Seven keys on a robot's front panel work small switches on a circuit board behind it. One soft part is to make all the keys and keep wipe water off the board.

Datum: panel face, z outward, origin at the panel's centre; sizes in mm.

- Key holes: 15 wide, at (-2, 23), (-2, -11), (-19, 6), (15, 6), (-20, -24), (16, -24) and (-42, 6). Round the last three the face is sunk by 1.5.
- Panel back: z = -8.5. Board face: z = -15.3. The switches stand 5 high on the board, behind the holes.
- Board posts, 7 wide: (-46, 28), (-46, -28), (24, 28), (-2, -29).
- A stop button's nut, 20 wide, is at (42, 6).
- Keys must be felt with a glove, and must not press their switches at rest.
- 20 a year.

Silicone is soft enough to flex at each key and stands up to disinfectant. The mat is pressed in a simple mould, and a slight taper on the keys and feet lets it come out.

A 1.5 mm sheet lies against the panel's back and closes all seven holes from behind. Three of its corners are cut off and its lower edge is notched to pass the four posts, and it ends short of the stop button's nut.

The sheet is glued to the panel's back with neutral-curing silicone adhesive, whose vapour doesn't corrode the board. Unglued, a pressed key would push the soft sheet off the panel, and water could then run round its edge, which lies only 2.5 mm from the nearest holes. The glue is spread all over outside the thinned rings round the keys, so that the sheet between the keys stays put too. Along the edge, at least 1.75 mm is left for it; with the left and lower edges 1 mm further in, it would be only 0.75 mm. The glue may be at most 0.1 mm thick, as it moves the keys back by as much.

The keys are 14 mm wide, so 0.5 mm is free all round. With the thickest glue they still stand 0.9 mm above the panel, and 2.4 mm where the face is sunk, with rounded tops. Each hangs in a ring thinned to 0.6 mm, so that it can move without dragging the glued sheet along.

With 0.1 mm of glue, the back of each key is at -10.1 mm, and the switches end at -10.3 mm. That gap of 0.2 mm keeps them unpressed at rest. Four feet, 5.3 mm long, reach the board and back the sheet at four spots. The glue squeezes them by at most 0.1 mm, or 2% of their length.

The model, in CadQuery:

```python
"""Keymat."""

import cadquery as cq

WALL = 3  # of the cover under the panel's bezel
BEZEL_T = 5.5
KEY_D = 14
KEYS = [(-2, 23), (-2, -11), (-19, 6), (15, 6), (-20, -24), (16, -24), (-42, 6)]
BOARD_T = 1.6
KEY_BOARD_Z = -16.9
# The sheet is glued to the panel outside the keys' webs, and its edge leaves at least 1.75 for the glue
KEYMAT = [(-52, -4, 4), (-28, -34, 4), (-10, -34, 2), (-10, -22, 2), (6, -22, 2), (6, -34, 2), (26, -34, 4), (26, 17, 4), (9, 33, 4), (-14, 33, 4), (-52, 16, 4)]
KEYMAT_T, KEYMAT_FEET = 1.5, [(-30, -8), (18, -8), (-18, 21), (13, 21)]
KEY_WEB_D, KEY_WEB_T = (13, 16.5), 0.6  # the back of each key lies 0.3 over its tactile switch of 6 x 6 x 5, less up to 0.1 for the glue


back = -BEZEL_T - WALL - KEYMAT_T
plane = cq.Workplane("XY", origin=(0, 0, back))

mat = plane.polyline([(x, y) for x, y, _ in KEYMAT]).close().extrude(KEYMAT_T)
for radius in (2, 4):
    mat = (
        mat.edges("|Z")
        .filter(lambda e: (round(e.Center().x), round(e.Center().y), radius) in KEYMAT)
        .fillet(radius)
    )

keys = (
    plane.pushPoints(KEYS)
    .circle(KEY_D / 2)
    .extrude(1 - back, taper=1)
    .faces(">Z")
    .edges()
    .fillet(1)
)
feet = plane.pushPoints(KEYMAT_FEET).circle(1.75).extrude(KEY_BOARD_Z + BOARD_T - back, taper=2)

# each key hangs in a thin web
webs = (
    plane.pushPoints(KEYS)
    .circle(KEY_WEB_D[1] / 2)
    .circle(KEY_WEB_D[0] / 2)
    .extrude(KEYMAT_T - KEY_WEB_T)
)

result = mat.union(keys).union(feet).cut(webs)
```
